Between a servo motor's frame and its encoder cover, this housing holds the rear bearing and the brake. Datum: front joint face, z = 0, positive rearward; angles from +x, seen from the rear.

- Frame at z = 0 and cover at z = 32: bores 74, O-rings 72 × 1, outline 80 over flats, lobes 51.
- Four M4 × 90 bolts on radius 41 from 30.5°, heads seated at z = 23; frame dowel, 4 mm, also on radius 41, at 240°, entering 5 mm.
- Cover: four M3 screws, radius 40, from 60°.
- Brake: 67 mm body against z = 24; M3 screws on radius 29.5 at 30°, 150°, 270°; 4 mm dowel at 210°.
- Bearing 12 × 28 × 8, sliding, z 24.5 to 32.5, then 1.2 mm for a spring washer.
- Encoder: seat z = 36, 22 mm centring bore, M3 screws on radius 26 from 60°, every 120°.
- Loads: 89 N radial, 80 N axial, 2.1 N·m.
- IP55; 12,000 yearly.

Two spigots, seats for bearing and brake, and many screw points in one piece suit a die casting. It is A380, turned from both sides because spigots and seats must share an axis.

The brake centres in a 67 mm bore only 2.1 mm deep. A cast cone leads it in, and the room in front stays as cast. Behind it a 4.5 mm wall takes the brake's screws.

The bearing slides in a seat 0.02 mm wider than its ring. A lip 2.3 mm thick backs the spring washer, and its 22 mm bore also centres the encoder.

Three pockets behind the wall keep the section even and give access to the brake screws. The ribs between them carry 7 mm posts for the encoder's threads.

The M4 heads sink 9 mm into the lobes, so the cover closes over them. Spigot grooves leave 0.8 mm for the 1 mm O-rings.

CAD program (FreeCAD, mm):

```python
"""Rear bracket."""

import FreeCAD as App
import Part
from FreeCAD import Vector
from math import asin, cos, degrees, radians, sin, tan

PITCH = {2: 0.4, 3: 0.5, 4: 0.7}
TAP_DRILL = {2: 1.6, 3: 2.5, 4: 3.3}
CLEARANCE = {2: 2.4, 3: 3.4, 4: 4.5}
POINT = 140  # carbide drills
LEAD_IN = 0.5
STOCK = 0.5  # on the machined faces of die castings
DRAFT, PIN_DRAFT, CORE_DRAFT, POCKET_DRAFT = 0.6, 1, 1.5, 3
SIDE, LOBE, LOBE_R, RELIEF_R = 80, 51, 2.5, 6.5
BRACKET_Z = 70
COVER_Z = 102
BRACKET_L = COVER_Z - BRACKET_Z
TIE_R = 41
TIE_ANGLE = 30.5
TIE_HOLE = 4.3
TIE_SINK_D = 7.2
TIE_SINK = 9
DOWEL_D, DOWEL_L, DOWEL_PRESS, DOWEL_ANGLE = 4, 10, 0.02, 240
DOWEL_DRILL = 3.8
DOWEL_DRILLED = 5.8
BORE = 74
SPIGOT_PLAY = 0.04
SPIGOT_L = 4
SPIGOT_ID = 69.4
GROOVE_D, GROOVE_W, GROOVE_AT = 72.4, 1.3, 1.2
SPIGOT_R = (BORE - SPIGOT_PLAY) / 2
RIB, POCKET_R = 3, 1.5
BEARING_PLAY = 0.02  # H7 seats
BRAKE_D = 67
BRAKE_Z = 94
BRAKE_PILOT = 3
BRAKE_R = 29.5
BRAKE_ANGLE = 30
BRAKE_DOWEL_ANGLE = 210
REAR_BEARING, REAR_BEARING_Z = (12, 28, 8, 17.1, 0.3), 94.5  # 6001-2RZ C3
REAR_BEARING_END = REAR_BEARING_Z + REAR_BEARING[2]
WAVE_GAP = 1.2
REAR_WALL, REAR_BOSS_D, REAR_LIP_D, POST_D, POST_R, POST_ANGLE, POST_TAP = 4.5, 35, 22, 7, 26, 60, 5.5
LOBE_CORE_L = 18
COVER_SCREW_R = 40
COVER_SCREW_ANGLE = 60
COVER_TAP = 7


def polar(r, angle):
    return r * cos(radians(angle)), r * sin(radians(angle))


def slope(angle):
    return tan(radians(angle))


def section(points, rounds=()):
    """Half section of a round piece, from (radius, z) corners; rounds are (corner's number, radius)."""
    corners = [Vector(r, 0, z) for r, z in points]
    rounds = dict(rounds)
    bends = []
    for i, corner in enumerate(corners):
        if i not in rounds:
            bends.append((corner,))
            continue
        back = (corners[i - 1] - corner).normalize()
        on = (corners[(i + 1) % len(corners)] - corner).normalize()
        half = back.getAngle(on) / 2
        reach = rounds[i] / tan(half)
        middle = corner + (back + on).normalize() * (rounds[i] / sin(half) - rounds[i])
        bends.append((corner + back * reach, middle, corner + on * reach))
    edges = []
    for i, bend in enumerate(bends):
        if len(bend) == 3:
            edges.append(Part.Arc(*bend).toShape())
        edges.append(Part.LineSegment(bend[-1], bends[(i + 1) % len(bends)][0]).toShape())
    return Part.Face(Part.Wire(edges))


def revolved(face):
    return face.revolve(Vector(0, 0, 0), Vector(0, 0, 1), 360)


def around(shape, r, count, angle, z):
    """Copies of a shape, evenly spaced on a circle at z."""
    return [shape.translated(Vector(*polar(r, angle + i * 360 / count), z)) for i in range(count)]


def drilled_depth(size, depth):
    """Depth at full diameter of the core hole under a thread."""
    return depth + 2 * PITCH[size]


def blind_hole(d, depth, drill, drilled):
    """A tapped or reamed hole down from z = 0, with its drill's run-on and point."""
    return revolved(section([(0, 0), (d / 2, 0), (d / 2, -depth), (drill / 2, -depth), (drill / 2, -drilled), (0, -drilled - drill / 2 / slope(POINT / 2))]))


def tapped(size, depth):
    return blind_hole(size, depth, TAP_DRILL[size], drilled_depth(size, depth))


def dowel_hole():
    return blind_hole(DOWEL_D - DOWEL_PRESS, DOWEL_L / 2, DOWEL_DRILL, DOWEL_DRILLED)


def cored(d, depth, way):
    """A cast hole, d wide at z = 0, that narrows as it goes up or down."""
    return revolved(bore_cut([(d / 2, 0), (d / 2 - depth * slope(PIN_DRAFT), way * depth)]))


def turned(arcs, angle):
    """Arcs of an outline, turned about the origin."""
    c, s = polar(1, angle)
    return [(c * x - s * y, s * x + c * y, r, start + angle, end + angle) for x, y, r, start, end in arcs]


def outline(arcs, z, inset):
    """A counterclockwise wire of (x, y, radius, start, end) arcs and the lines between them, moved in by inset."""
    bends = []
    for x, y, r, start, end in arcs:
        r += -inset if end > start else inset
        bends.append([Vector(x, y, z) + Vector(*polar(r, a), 0) for a in (start, (start + end) / 2, end)])
    edges = []
    for i, bend in enumerate(bends):
        last = bends[i - 1][-1]
        if last.distanceToPoint(bend[0]) > 1e-5:
            edges.append(Part.LineSegment(last, bend[0]).toShape())
        edges.append(Part.Arc(*bend).toShape())
    return Part.Wire(edges)


def cross():
    """The body's outline: a square with its corners relieved for the mounting bolts."""
    far, near, relief = SIDE / 2 - LOBE_R, LOBE / 2 - LOBE_R, LOBE / 2 + RELIEF_R
    corner = [(far, near, LOBE_R, 0, 90), (relief, relief, RELIEF_R, 270, 180), (near, far, LOBE_R, 0, 90)]
    return [arc for i in range(4) for arc in turned(corner, 90 * i)]


def drafted(arcs, z, height, angle):
    """An outline raised from z, with its walls leaning in; a negative height goes down."""
    return Part.makeLoft([outline(arcs, z, 0), outline(arcs, z + height, abs(height) * slope(angle))], True, True)


def spigot_contour(z, way):
    """A spigot that stands on the face at z, from its tip to its root."""
    tip = z + way * SPIGOT_L
    return [(SPIGOT_R - LEAD_IN * slope(30), tip), (SPIGOT_R, tip - way * LEAD_IN), (SPIGOT_R, z)]


def ring_groove(z, way):
    """Start and end of a spigot's O-ring groove."""
    return sorted((z + way * GROOVE_AT, z + way * (GROOVE_AT + GROOVE_W)))


def spigot_cut(z, way):
    """What the lathe takes off round a spigot: its end, its seat, its groove and the joint face."""
    tip, chamfered, root = spigot_contour(z, way)
    far, near = ring_groove(z, way)[::-way]
    beyond = tip[1] + way
    groove = [(SPIGOT_R, far), (GROOVE_D / 2, far), (GROOVE_D / 2, near), (SPIGOT_R, near)]
    return section([(0, beyond), (0, tip[1]), tip, chamfered, *groove, root, (SIDE, z), (SIDE, beyond)])


def bore_cut(contour, rounds=()):
    """All that lies inside a bored contour."""
    return section([(0, contour[0][1]), *contour, (0, contour[-1][1])], rounds)


def pockets(inner, ribs, angle, top, floor, posts):
    """Cored pockets between a hub, the spigot and radial ribs."""
    r = POCKET_R + 0.7
    y = RIB / 2 + r
    hub = degrees(asin(y / (inner / 2 + r)))
    rim = degrees(asin(y / (SPIGOT_ID / 2 - r)))
    post = degrees(asin(y / (posts / 2 + r)))
    reach = polar(posts / 2 + r, post)[0]
    step = 360 / ribs
    # one side of a rib along +x, from the hub past the post to the spigot
    side = [
        (polar(inner / 2 + r, hub)[0], y, r, 180 + hub, 270),
        (POST_R - reach, y, r, 270, 360 - post),
        (POST_R, 0, posts / 2, 180 - post, post),
        (POST_R + reach, y, r, 180 + post, 270),
        (polar(SPIGOT_ID / 2 - r, rim)[0], y, r, 270, 360 + rim),
    ]
    other_side = [(x, -y, r, -end, -start) for x, y, r, start, end in reversed(side)]
    plan = [*side, (0, 0, SPIGOT_ID / 2, rim, step - rim), *turned(other_side, step), (0, 0, inner / 2, step - hub, hub)]
    core = drafted(plan, top, floor - top, POCKET_DRAFT)
    core = core.makeFillet(POCKET_R - 0.5, [e for e in core.Edges if e.CenterOfMass.z < floor + 0.01])
    return [core.rotated(Vector(0, 0, 0), Vector(0, 0, 1), angle + i * step) for i in range(ribs)]


def cast_boss(r, root, tip):
    """A spigot or pilot as cast: drafted, with a fillet where it leaves the face at root."""
    foot, buried = r + abs(tip - root) * slope(POCKET_DRAFT), root - (tip - root) / SPIGOT_L
    return bore_cut([(r, tip), (foot, root), (foot + STOCK + 0.1, root), (foot + STOCK + 0.1, buried)], [(2, STOCK)])


BRAKE_SEAT, REAR_SEAT_R = BRAKE_Z - BRACKET_Z, (REAR_BEARING[1] + BEARING_PLAY) / 2
REAR_LIP = REAR_BEARING_END + WAVE_GAP - BRACKET_Z
REAR_BORE_CONTOUR = [
    (BRAKE_D / 2, BRAKE_SEAT - BRAKE_PILOT), (BRAKE_D / 2, BRAKE_SEAT),
    (REAR_SEAT_R + LEAD_IN, BRAKE_SEAT), (REAR_SEAT_R, BRAKE_SEAT + LEAD_IN), (REAR_SEAT_R, REAR_LIP),
    (REAR_LIP_D / 2, REAR_LIP), (REAR_LIP_D / 2, BRACKET_L + SPIGOT_L),
]


def rear_bracket_room():
    """The cored room for the brake and the rear bearing; a cone leads the brake into its seat."""
    front, rear, ledge = -SPIGOT_L - STOCK, BRACKET_L + SPIGOT_L + STOCK, BRAKE_SEAT - BRAKE_PILOT
    mouth, pilot, seat, lip = SPIGOT_ID / 2 + 0.2, BRAKE_D / 2 - STOCK, REAR_SEAT_R - STOCK + 0.2, REAR_LIP_D / 2 - STOCK
    return section([
        (0, front), (mouth, front), (mouth - (ledge - front) * slope(CORE_DRAFT), ledge), (pilot, ledge + 3 * STOCK), (pilot, BRAKE_SEAT - STOCK),
        (seat, BRAKE_SEAT - STOCK), (seat - 0.5, REAR_LIP - STOCK), (lip + 0.2, REAR_LIP - STOCK), (lip, rear), (0, rear),
    ], [(2, POCKET_R - 0.5), (4, STOCK), (6, STOCK)])


def rear_bracket_casting():
    front, rear = -SPIGOT_L - STOCK, BRACKET_L + SPIGOT_L + STOCK
    part = drafted(cross(), -STOCK, BRACKET_L + 2 * STOCK, DRAFT)
    for root, tip in ((-STOCK, front), (BRACKET_L + STOCK, rear)):
        part = part.fuse(revolved(cast_boss(BORE / 2 + STOCK, root, tip)))
    part = part.removeSplitter()
    part = part.cut(revolved(rear_bracket_room()))
    part = part.cut(pockets(REAR_BOSS_D, 3, POST_ANGLE, rear, BRAKE_SEAT + REAR_WALL, POST_D))
    return part.cut([
        *around(cored(TIE_HOLE - 0.3, BRACKET_L + 2 * STOCK, 1), TIE_R, 4, TIE_ANGLE, -STOCK),
        *around(cored(DOWEL_DRILL - 0.1, LOBE_CORE_L, 1), TIE_R, 4, DOWEL_ANGLE, -STOCK),
        *around(cored(TAP_DRILL[3], COVER_TAP, -1), COVER_SCREW_R, 4, COVER_SCREW_ANGLE, BRACKET_L + STOCK),
    ])


part = rear_bracket_casting()
part = part.cut(revolved(spigot_cut(0, -1)))
part = part.cut(revolved(spigot_cut(BRACKET_L, 1)))
part = part.cut(revolved(bore_cut(REAR_BORE_CONTOUR)))

tie_hole = revolved(section([
    (0, 0), (TIE_SINK_D / 2, 0), (TIE_SINK_D / 2, -TIE_SINK), (TIE_HOLE / 2, -TIE_SINK), (TIE_HOLE / 2, -SIDE), (0, -SIDE),
]))
brake_hole = Part.makeCylinder(CLEARANCE[3] / 2, 2 * SIDE, Vector(0, 0, -SIDE))
brake_dowel_hole = Part.makeCylinder((DOWEL_D - DOWEL_PRESS) / 2, 2 * SIDE, Vector(0, 0, -SIDE))
part = part.cut([
    *around(tie_hole, TIE_R, 4, TIE_ANGLE, BRACKET_L),
    *around(tapped(3, COVER_TAP), COVER_SCREW_R, 4, COVER_SCREW_ANGLE, BRACKET_L),
    *around(brake_hole, BRAKE_R, 3, BRAKE_ANGLE, BRACKET_L),
    *around(brake_dowel_hole, BRAKE_R, 1, BRAKE_DOWEL_ANGLE, BRACKET_L),
    *around(tapped(3, POST_TAP), POST_R, 3, POST_ANGLE, BRACKET_L + SPIGOT_L),
    *around(dowel_hole().rotated(Vector(0, 0, 0), Vector(1, 0, 0), 180), TIE_R, 1, DOWEL_ANGLE, 0),
])

result = part.removeSplitter()
Part.show(result)
```
